A shaft is needed to carry up to 9 Nm at 4,300 rpm from a servomotor to a robot's wrist, through a surrounding tube of 22 mm bore in which a bush of 20.3 mm bore steadies it. Measured forward from the motor's flange, the motor's pilot ends at 3 mm and its 14 mm shaft, with a 5 mm key, at 50 mm. The surrounding tube begins at 13 mm. The wrist's 10 mm stub ends at 596 mm and carries a 4 × 20 mm cross pin, a slotted spring pin, at 602 mm; its circlip begins at 632 mm. The stub is pushed in blind from the front and needs 2 mm of end float. Yearly need: 200.

Both ends are sockets, so thick drawn tube of C45, 20 mm outside and 9 mm inside, saves most of the boring. It runs from 4 to 630 mm, which clears the motor's pilot by 1 mm and the circlip by 2 mm.

At the front a reamed 10.03 mm socket takes the stub. A 4.7 mm slot through both walls takes the cross pin, and its mouth flares to 8.7 mm so that the pin finds it unseen. Socket and slot each end 2 mm beyond stub and pin, for the float. A 4 mm slot would be too narrow: a 4 mm spring pin measures up to 4.6 mm where nothing squeezes it, so its free ends would jam, and the stub would neither slide home nor float. In the 4.7 mm slot the pin has up to 0.7 mm of play, and tilts until it touches near its ends, about 9 mm off the axis. That is 0.7 / 9 rad = 4.5° at this shaft and 0.06° at the tool, behind the wrist's 80:1 reducer. The pin sits close to the slot's closed end, so the prongs hardly bend. It presses each wall with 9,000 / (2 × 9) = 500 N, at first on little more than a point; wear there, with the knocks of the pin's play at each reversal, is to be tested.

At the rear a 14 mm bore and an open 5 mm slot fit the motor's shaft and key. An M4 set screw opposite the key stops the tube from creeping off.

The part in CadQuery (millimetres):

```python
"""A6 tube: the shaft to the robot's sixth axis, along z. The motor's flange lies at z = 1032, and forward is -z."""

import cadquery as cq

EDGE = 0.5  # lead-in chamfer
PIN_D = 4  # spring pins through the solid shafts
PIN_FREE, PIN_PLAY = PIN_D + 0.6, 0.1  # a pin's ends at their widest, where nothing squeezes them; their least play in the slot
MOTOR_SHAFT, MOTOR_REACH, MOTOR_KEY = 14, 50, 5
PILOT_H = 3
CASE_END = 1012
MOTOR_PLATE_T = 20
MOTOR_FACE = CASE_END + MOTOR_PLATE_T
A6_STUB_END = 436
A6_STUB_PIN = 430
END_FLOAT, FLARE = 2, (2, 4)  # of the stub in its socket; how much the slot's mouth widens a side, and over what length
A6_TUBE_FROM = 402
A6_TUBE_TO = MOTOR_FACE - PILOT_H - 1
A6_TUBE_D, A6_BORE_D = 20, 9
A6_TAIL, TAIL_PLAY = 10, 0.03  # the stub's diameter and its play in the socket


def keyway(d, z0, z1, width, depth):
    """A round-ended slot on the +x side of a shaft."""
    return (
        cq.Workplane("YZ", origin=(d / 2 - depth, 0, (z0 + z1) / 2))
        .slot2D(z1 - z0, width, 90)
        .extrude(depth + 1)
    )


outer = A6_TUBE_D / 2
socket = (A6_TAIL + TAIL_PLAY) / 2
bore = A6_BORE_D / 2
motor_bore = MOTOR_SHAFT / 2
socket_end = A6_STUB_END + END_FLOAT
motor_end = MOTOR_FACE - MOTOR_REACH
step_edge = min(EDGE, (socket - bore) / 2)

tube = (
    cq.Workplane("XZ")
    .polyline([
        (outer - EDGE, A6_TUBE_FROM),
        (outer, A6_TUBE_FROM + EDGE),
        (outer, A6_TUBE_TO - EDGE),
        (outer - EDGE, A6_TUBE_TO),
        (motor_bore + EDGE, A6_TUBE_TO),
        (motor_bore, A6_TUBE_TO - EDGE),
        (motor_bore, motor_end),
        (bore + EDGE, motor_end),
        (bore, motor_end - EDGE),
        (bore, socket_end + step_edge),
        (bore + step_edge, socket_end),
        (socket, socket_end),
        (socket, A6_TUBE_FROM + EDGE),
        (socket + EDGE, A6_TUBE_FROM),
    ])
    .close()
    .revolve(360, (0, 0, 0), (0, 1, 0))
)

# the pin's slot, through both walls, and the key's slot
width = PIN_FREE + PIN_PLAY
tube = tube.cut(keyway(A6_TUBE_D, A6_TUBE_FROM - 4, A6_STUB_PIN + PIN_FREE / 2 + END_FLOAT, width, A6_TUBE_D))
tube = tube.cut(keyway(A6_TUBE_D, motor_end + 1, MOTOR_FACE + 2, MOTOR_KEY, 5))

# a set screw keeps it on the motor's shaft
set_screw = cq.Workplane("YZ", origin=(-outer, 0, MOTOR_FACE - 9)).circle(4 / 2).extrude(6)
tube = tube.cut(set_screw)

# the flared mouth of the pin's slot
wide, length = FLARE
flare = (
    cq.Workplane("YZ", origin=(-outer, 0, A6_TUBE_FROM))
    .polyline([
        (-width / 2 - wide, 0),
        (width / 2 + wide, 0),
        (width / 2, length),
        (-width / 2, length),
    ])
    .close()
    .extrude(A6_TUBE_D)
)

result = tube.cut(flare)
```
